This is the deck of a 5-inch quadcopter; it lies on four arm roots and carries the electronics. Datum: board centre on the top face, x right, y forward.

- M3 arm screws from below: (±16, ±31.25) and (±6.16, ±25.30). Roots are 14.5 mm wide, 31.2 degrees off x.
- Nose standoffs, screwed from below: (±13.5, 76).
- Boards: 30.5 mm square M3, 20 mm square M2.
- Camera: tilt axis at y 71.5, 10 mm up; 0 to 45 degrees. Case 19 mm square, 6.5 mm behind the axis to 5 mm ahead; 14 mm lens to 15 mm ahead. The deck should shield it.
- A 1/4-36 antenna socket, 8 mm hexagon, at the rear left.
- Propeller discs, 127 mm, centred at (±86.25, 73.75): stay 2 mm clear.

In a crash an arm pushes up with about 1,220 N near its outer screw. Radio gear is tied to the nose. Keep it light; inside corners 1 mm or more. 3,000 a year.

I rout this from 2 mm carbon-epoxy laminate. A lobe covers each arm root and runs 13 mm past its outer screw, so the arm bears on the plate there. How the lobes take the crash load needs a test.

The nose deck is 36 mm wide, 4.7 mm clear of the discs. It ends at y 88, level with the tilted lens to within 0.1 mm.

The camera's lower rear corner swings 11.5 mm below its axis, 1.5 mm into the plate. A recess 1.4 mm deep starts at y 64.5, and a window from y 69.4 to 77 takes the corner at its deepest. The recess floor is only 0.6 mm thick, the price of keeping the camera low.

The antenna ring has a 6.5 mm bore and is 12 mm across. A flat of the hexagon must lie beside the arm. Rows of 5 mm vents save mass and take cable ties. Screw holes have a lead-in on the underside, where the screws enter.

CAD program (FreeCAD, mm):

```python
"""Main plate. Origin on the underside, under the middle of the stack and 2 mm below the brief's datum. A lobe lies over each arm's root; the ring is at the rear left only; the nose deck is relieved for the camera."""

import math
import FreeCAD as App
import Part
from FreeCAD import Vector

MOTOR_X, MOTOR_Y = 172.5 / 2, 147.5 / 2
POST_X, POST_Y = 32 / 2, 62.5 / 2  # the four main standoffs, each on an arm's centre line
NOSE_POST_X, NOSE_POST_Y = 27 / 2, 76
ARM_ANGLE = math.degrees(math.atan2(MOTOR_Y - POST_Y, MOTOR_X - POST_X))
ARM_SCREW_PITCH = 11.5  # from the standoff inward to the lock nut
PLATE_T = 2
SCREW_HOLE = 3.2  # ISO 273 fine for M3
LEAD_IN = 0.3
CORNER_R = 1  # the smallest corner; inside, it is the cutter's radius
ROOT_W = 14.5
LOBE_SHOULDER, LOBE_POINT, LOBE_TIP_R = 7.5, 15, 4.5
WAIST_W, WAIST_R = 37, 11
NECK_Y, NECK_R = 43, 3  # where the front lobes run into the nose deck
DECK_W, DECK_END, DECK_CORNER_R = 36, 88, 6  # the nose deck reaches as far as the longest camera lens, as its bumper
TAIL_Y, TAIL_R, TAIL_HORN_Y = -39.5, 90, -41.7
RING_X, RING_Y, RING_D, RING_BLEND_R = -24, -22.7, 12, 1.5
RING_BORE = 6.5  # SMA bulkhead socket, 1/4-36; a flat of its 8 mm hexagon lies beside the arm
VENT, VENT_R, VENT_PITCH = 5, 1.6, 7.1
SIDE_VENT_W, SIDE_VENT_X = 4.2, 6.5
DECK_VENTS_Y, DECK_ROWS, STACK_ROWS = 54, 4, 4
LEAD_HOLE_Y, LEAD_HOLE_L = 35.5, 7
STACKS = ((30.5, SCREW_HOLE), (20, 2.2))  # flight stack patterns, 30.5 square M3 and 20 square M2
POST_D = 5
CAMERA_W = 19
CAMERA_HEAD_D = 4
CASE_BEHIND, CASE_AHEAD = 6.5, 5  # the deepest case, from its screws
TILT_AXIS_BEHIND = (POST_D + CAMERA_HEAD_D) / 2  # of the standoff, so that screw and driver pass it
TILT_AXIS_Y = NOSE_POST_Y - TILT_AXIS_BEHIND
BAY_PLAY = 0.5
BAY_W, BAY_END = CAMERA_W + 2 * BAY_PLAY, TILT_AXIS_Y + CASE_AHEAD + BAY_PLAY
RECESS_Y, RECESS_DEPTH = TILT_AXIS_Y - CASE_BEHIND - BAY_PLAY, 1.4  # the case's lower rear edge dips into a recess in the deck
DECK_WINDOW_Y = 69.4  # and from 24 degrees on into a window


def tan(degrees):
    return math.tan(math.radians(degrees))


def on_arm(along, across=0):
    """A point of the front right arm in the frame's plan: from its outer screw toward the motor, and across toward the nose."""
    point = App.Rotation(Vector(0, 0, 1), ARM_ANGLE).multVec(Vector(along, across, 0))
    return POST_X + point.x, POST_Y + point.y


def arm_edge_at(x, across):
    """Where an edge of the front right arm crosses a line along the frame."""
    x0, y0 = on_arm(0, across)
    return x, y0 + (x - x0) * tan(ARM_ANGLE)


CORNERS = ((1, 1), (-1, 1), (-1, -1), (1, -1))
OUTER_SCREWS = [(i * POST_X, j * POST_Y) for i, j in CORNERS]
INNER_SCREWS = [(i * on_arm(-ARM_SCREW_PITCH)[0], j * on_arm(-ARM_SCREW_PITCH)[1]) for i, j in CORNERS]
NOSE_POSTS = [(NOSE_POST_X, NOSE_POST_Y), (-NOSE_POST_X, NOSE_POST_Y)]
POSTS = OUTER_SCREWS + NOSE_POSTS
STACK_HOLES = [(hole, [(i * pitch / 2, j * pitch / 2) for i, j in CORNERS]) for pitch, hole in STACKS]


def flip_x(corners):
    """The same corners on the left side, in the order that continues the outline."""
    return [(-x, y, r) for x, y, r in reversed(corners)]


def flip_y(corners):
    """The same corners across the x axis, in the order that continues the outline."""
    return [(x, -y, r) for x, y, r in reversed(corners)]


def outline(corners):
    """A face through corners (x, y, radius), anticlockwise."""
    points = [Vector(x, y, 0) for x, y, _ in corners]
    arcs = []
    for i, (_, _, radius) in enumerate(corners):
        point = points[i]
        back = (points[i - 1] - point).normalize()
        ahead = (points[(i + 1) % len(points)] - point).normalize()
        half = back.getAngle(ahead) / 2
        length = radius / math.tan(half)
        middle = point + (back + ahead).normalize() * (radius / math.sin(half) - radius)
        arcs.append((point + back * length, middle, point + ahead * length))
    edges = []
    for i, (start, middle, end) in enumerate(arcs):
        edges.append(Part.Arc(start, middle, end).toShape())
        following = arcs[(i + 1) % len(arcs)][0]
        if end.distanceToPoint(following) > 1e-6:  # some arcs run straight into the next
            edges.append(Part.LineSegment(end, following).toShape())
    return Part.Face(Part.Wire(edges))


def rounded_rectangle(x, y, width, length, radius):
    """A face with rounded corners, centred on x, y."""
    return outline([(x + i * width / 2, y + j * length / 2, radius) for i, j in CORNERS])


def row(count):
    """Centred positions at the vents' pitch."""
    return [(i - (count - 1) / 2) * VENT_PITCH for i in range(count)]


def bay(start):
    """A face of the camera bay, from the start forward."""
    return rounded_rectangle(0, (start + BAY_END) / 2, BAY_W, BAY_END - start, CORNER_R)


def screw_hole(x, y, diameter):
    """A cutter for a hole through the plate, with its lead-in at the underside."""
    lead_in = Part.makeCone(diameter / 2 + LEAD_IN, diameter / 2, LEAD_IN, Vector(x, y, 0))
    return lead_in.fuse(Part.makeCylinder(diameter / 2, PLATE_T - LEAD_IN, Vector(x, y, LEAD_IN)))


shoulder = (*on_arm(LOBE_SHOULDER, -ROOT_W / 2), CORNER_R)
tip = (*on_arm(LOBE_POINT), LOBE_TIP_R)
waist = (*arm_edge_at(WAIST_W / 2, -ROOT_W / 2), WAIST_R)
front = [waist, shoulder, tip, (DECK_W / 2, NECK_Y, NECK_R), (DECK_W / 2, DECK_END, DECK_CORNER_R)]
rear = [(WAIST_W / 2, TAIL_HORN_Y, LOBE_TIP_R), *flip_y([waist, shoulder, tip])]

# The ring's rim is one long arc, blended into the line from the ring's centre to the rear left tip
ring_r = RING_D / 2
heading = math.atan2(-tip[1] - RING_Y, -tip[0] - RING_X)
lean = math.asin(RING_BLEND_R / (ring_r + RING_BLEND_R))
rim_turn = heading + 1.5 * math.pi - lean
blend_reach = ring_r / math.cos(lean)
lug = [
    (-WAIST_W / 2, RING_Y + ring_r, RING_BLEND_R),
    (RING_X - ring_r * math.tan(rim_turn / 2), RING_Y + ring_r, ring_r),
    (RING_X + blend_reach * math.cos(heading), RING_Y + blend_reach * math.sin(heading), RING_BLEND_R),
]
blank = outline([(0, TAIL_Y, TAIL_R), *rear, *front, *flip_x(front), *lug, *flip_x(rear[:2])])

openings = [rounded_rectangle(x, y, VENT, VENT, VENT_R) for x in row(2) for y in row(STACK_ROWS)]
for y in row(DECK_ROWS):
    openings.append(rounded_rectangle(0, DECK_VENTS_Y + y, VENT, VENT, VENT_R))
    for x in (-SIDE_VENT_X, SIDE_VENT_X):
        openings.append(rounded_rectangle(x, DECK_VENTS_Y + y, SIDE_VENT_W, VENT, VENT_R))
openings.append(bay(DECK_WINDOW_Y))
openings.append(rounded_rectangle(0, LEAD_HOLE_Y, VENT, LEAD_HOLE_L, VENT_R))

plate = blank.extrude(Vector(0, 0, PLATE_T))
plate = plate.cut([opening.extrude(Vector(0, 0, PLATE_T)) for opening in openings])
plate = plate.cut(Part.makeCylinder(RING_BORE / 2, PLATE_T, Vector(RING_X, RING_Y, 0)))

recess = bay(RECESS_Y).translated(Vector(0, 0, PLATE_T - RECESS_DEPTH))
plate = plate.cut(recess.extrude(Vector(0, 0, RECESS_DEPTH))).removeSplitter()

for hole, places in [(SCREW_HOLE, POSTS + INNER_SCREWS), *STACK_HOLES]:
    plate = plate.cut([screw_hole(x, y, hole) for x, y in places])

result = plate.removeSplitter()
Part.show(result)
```
